In a 400 W servo motor this shaft carries the rotor and drives the customer's machine at up to 6000 rpm, with 4.46 N m of torque, 245 N sideways at +25 mm and 74 N along its axis. Measured outward from the mounting face, it has a 14 h6 end up to +30, with a 5x5x14 mm key and an M5 screw needing 8 mm of thread; bearings of 15 mm bore sit at -9.5 to +1.5 and of 10 mm bore at -61 to -53. Between them, from -47.85 to -11.85, come rotor sheets and end rings of 16 mm bore, the sheets with an inward tab 3.4 mm wide and 1 mm high, and at -75 to -68 an encoder hub of 8 mm bore with its set screw at -71.5; the yearly need is 100,000.

Bending peaks at the front bearing's centre: 245 N × 29 mm = 7.1 N m, or 21 MPa in the 15 mm journal. At the keyway 11 mm of the 14 remains, and peak torque gives about 4460 / 261 = 17 MPa there. C45 carries both easily, so the bearings' and the customer's bores set the diameters. It is turned from bar, knurled, milled, and ground on its seats. Grinding between centres needs 60° cones: in a bare 90° cone a centre would stand on its tip, and a plain 0.3 mm chamfer on the M5 hole would give it no seat. So the rear end has a 60° cone 3 mm wide with a 1.25 mm pilot hole, and the M5 hole a 60° cone 6 mm wide, which stays 1 mm clear of the keyway. That cone takes the first 1.6 mm of the thread and would leave 7.4 of 9 mm, so the hole is tapped 10 mm deep, which leaves 8.4 mm for the 8 needed, and drilled 12.5 mm.

A 19 mm collar parts rotor and front bearing. Behind it the diameters fall from 16.06 to 13, 10 and 8 mm, so rotor, rear bearing and hub all go on from the rear. The rotor's seat is 0.06 mm over its bore for a press fit, and a slot 3.5 mm wide guides the sheets' tabs. A plain seat would load the 31.3 mm sheets at their bore to 210,000 × 0.06 / (2 × 16) × (1 + (16 / 31.3)²) = 497 MPa, past the 300 MPa or so at which they yield. So the seat has a straight knurl of 0.8 mm pitch and 0.35 mm depth, ground to 16.06 mm over its crests, which are about 0.1 mm wide and bite in instead.

The keyway is open at the tip and 4.97 mm wide, so the key is driven in. The hub's set screw bears on a flat 0.5 mm deep. Reliefs 0.2 mm deep let the grinding wheel run out at the shoulders.

CAD program (CadQuery, mm):

```python
"""Shaft. z = 0 is its rear end; the motor's mounting face lies at z = 74.5."""

import math
import cadquery as cq

COVER_LEN, BRACKET_LEN, FRAME_LEN, FLANGE_LEN = 18, 19, 37, 11.5
Z_BRACKET = COVER_LEN
Z_FRAME = Z_BRACKET + BRACKET_LEN
Z_FLANGE = Z_FRAME + FRAME_LEN
Z_FACE = Z_FLANGE + FLANGE_LEN  # the mounting face, 85.5 from the motor's rear; all Z_ values count from there
PITCH = {2: 0.4, 3: 0.5, 5: 0.8}
SHOULDER_LEN = 2.6
PILOT_H = 3
LIP_T = 1.5
FRONT_BORE = 15
FRONT_W = 11
FRONT_SEAT = PILOT_H - LIP_T  # from the mounting face
REAR_BORE = 10
REAR_W = 8
WEB_T = 3
WAVE_HIGH = 3.5
SHEET, SHEETS = 0.5, 63  # a stack is made up to its height within 0.25, by a sheet more or less
CORE_LEN = SHEET * SHEETS
Z_CORE = Z_FLANGE - SHOULDER_LEN - CORE_LEN
Z_MIDDLE = Z_CORE + CORE_LEN / 2
PACK_SHEETS = 32  # to a row of magnets
PACK_LEN = SHEET * PACK_SHEETS
Z_ROTOR = Z_MIDDLE - PACK_LEN
ROTOR_BORE = 16
TAB_SLOT_W = 3.5
TAB_SLOT_DEEP = 1.1
BALANCE_T = 2
SHAFT_D, SHAFT_OUT, SHAFT_CHAMFER = 14, 30, 0.4  # 14 h6
KEY_W, KEY_LEN, KEYWAY_DEEP = 5, 14, 3  # DIN 6885 B
KEYWAY_W = KEY_W - 0.03  # P9: the key is driven in
END_THREAD, END_DRILLED, END_CENTRE_D = 10, 12.5, 6  # M5, 8.4 of full thread below the cone for the grinding centre
Z_SHAFT, HUB_BORE, CENTRE_D = 11, 8, 3  # the shaft's rear end
CENTRE_PILOT_D, CENTRE_DEEP = 1.25, 2.8  # keeps the grinding centre's tip free
FLAT_DEEP, FLAT_LEN = 0.5, 6  # for the encoder hub's set screw
Z_REAR_BEARING = Z_BRACKET + WEB_T + WAVE_HIGH
Z_FRONT_BEARING = Z_FACE + FRONT_SEAT - FRONT_W
SHAFT_LEN = Z_FACE + SHAFT_OUT - Z_SHAFT
RELIEF_W, RELIEF_DEEP = 0.8, 0.2
KNURL_PITCH, KNURL_DEEP = 0.8, 0.35  # grooves of 90 degrees, which leave crests about 0.1 wide
SHAFT_STEPS = {  # diameter, and where the step ends, from the rear end
    "hub seat": (HUB_BORE - 0.01, Z_REAR_BEARING - Z_SHAFT),  # g6
    "rear journal": (REAR_BORE + 0.004, Z_REAR_BEARING + REAR_W - Z_SHAFT),  # the middle of k5
    "neck": (13, Z_ROTOR - BALANCE_T - 1 - Z_SHAFT),
    "core seat": (ROTOR_BORE + 0.06, Z_MIDDLE + PACK_LEN + BALANCE_T - Z_SHAFT),  # ground over the crests of its straight knurl
    "collar": (19, Z_FRONT_BEARING - Z_SHAFT),
    "front journal": (FRONT_BORE + 0.005, Z_FRONT_BEARING + FRONT_W + 1 - Z_SHAFT),  # the middle of k5
    "output": (SHAFT_D, SHAFT_LEN),
}


def lean(length, angle):
    return length * math.tan(math.radians(angle))


def turned(corners):
    """A solid of revolution about z, from corners (r, z)."""
    return cq.Workplane("XZ").polyline(corners).close().revolve(360, (0, 0, 0), (0, 1, 0))


def mouth_of(d):
    """The diameter to which a tapped hole is chamfered."""
    return 1.12 * d


def tapped_hole(d, thread, drilled):
    """A blind tapped hole that runs from z = 0 toward -z, with its chamfer and the drill's point."""
    core, mouth = (d - PITCH[d]) / 2, (mouth_of(d) - d) / 2
    point = lean(core, 20)
    return turned([(0, 1), (d / 2 + mouth, 1), (d / 2 + mouth, 0), (d / 2, -mouth), (d / 2, -thread), (core, -thread), (core, -drilled), (0, -drilled - point)])


def shaft_profile():
    """Corners (r, z) from the rear end to the tip; each ground seat has a lead-in, and all but the output end have a relief at the shoulder."""
    (hub, rear, neck, core, collar, front, output) = [(d / 2, end) for d, end in SHAFT_STEPS.values()]
    corners, start = [], 0
    for (r, end), relieved in ((hub, True), (rear, True), (neck, False), (core, True), (collar, False)):
        corners += [(r - SHAFT_CHAMFER, start), (r, start + SHAFT_CHAMFER)]
        corners += [(r, end - RELIEF_W), (r - RELIEF_DEEP, end - RELIEF_W), (r - RELIEF_DEEP, end)] if relieved else [(r, end)]
        start = end
    r, end = front
    corners += [(r - RELIEF_DEEP, start), (r - RELIEF_DEEP, start + RELIEF_W), (r, start + RELIEF_W), (r, end - 0.5), (output[0], end)]
    return corners + [(output[0], SHAFT_LEN - SHAFT_CHAMFER), (output[0] - SHAFT_CHAMFER, SHAFT_LEN)]


TAB_SLOT_END = Z_MIDDLE + PACK_LEN - Z_SHAFT
seat_d, seat_end = SHAFT_STEPS["core seat"]
seat_start = SHAFT_STEPS["neck"][1]

pilot = CENTRE_PILOT_D / 2
shaft = turned([(0, CENTRE_DEEP + lean(pilot, 30)), (pilot, CENTRE_DEEP), (pilot, lean(CENTRE_D / 2 - pilot, 60)), (CENTRE_D / 2, 0),
                *shaft_profile(), (0, SHAFT_LEN)])  # the rear centre is a 60 degree cone

keyway = (
    cq.Workplane("YZ", origin=(SHAFT_D / 2 - KEYWAY_DEEP, 0, SHAFT_LEN))
    .slot2D(2 * KEY_LEN + KEYWAY_W, KEYWAY_W, 90)  # open at the tip
    .extrude(SHAFT_D)
)
tab_slot = (
    cq.Workplane("YZ", origin=(ROTOR_BORE / 2 - TAB_SLOT_DEEP, 0, seat_start))
    .slot2D(2 * (TAB_SLOT_END - seat_start) + TAB_SLOT_W, TAB_SLOT_W, 90)  # open at the neck
    .extrude(SHAFT_D)
)
flat = (
    cq.Workplane("YZ", origin=(HUB_BORE / 2 - FLAT_DEEP, 0, 0))
    .rect(HUB_BORE, 2 * FLAT_LEN)
    .extrude(SHAFT_D)
)
shaft = shaft.cut(keyway).cut(tab_slot).cut(flat)

knurl = (
    cq.Workplane("XY", origin=(0, 0, seat_start))
    .polarArray(seat_d / 2, 0, 360, round(math.pi * seat_d / KNURL_PITCH))
    .polygon(4, 2 * KNURL_DEEP)
    .extrude(seat_end - RELIEF_W / 2 - seat_start)  # the knurl runs out in the relief
)
shaft = shaft.cut(knurl)

end_centre = turned([(0, 1), (END_CENTRE_D / 2, 1), (END_CENTRE_D / 2, 0), (0, -lean(END_CENTRE_D / 2, 60))])  # 60 degree cone
shaft = (
    shaft
    .cut(tapped_hole(5, END_THREAD, END_DRILLED).translate((0, 0, SHAFT_LEN)))
    .cut(end_centre.translate((0, 0, SHAFT_LEN)))
)

result = shaft
```
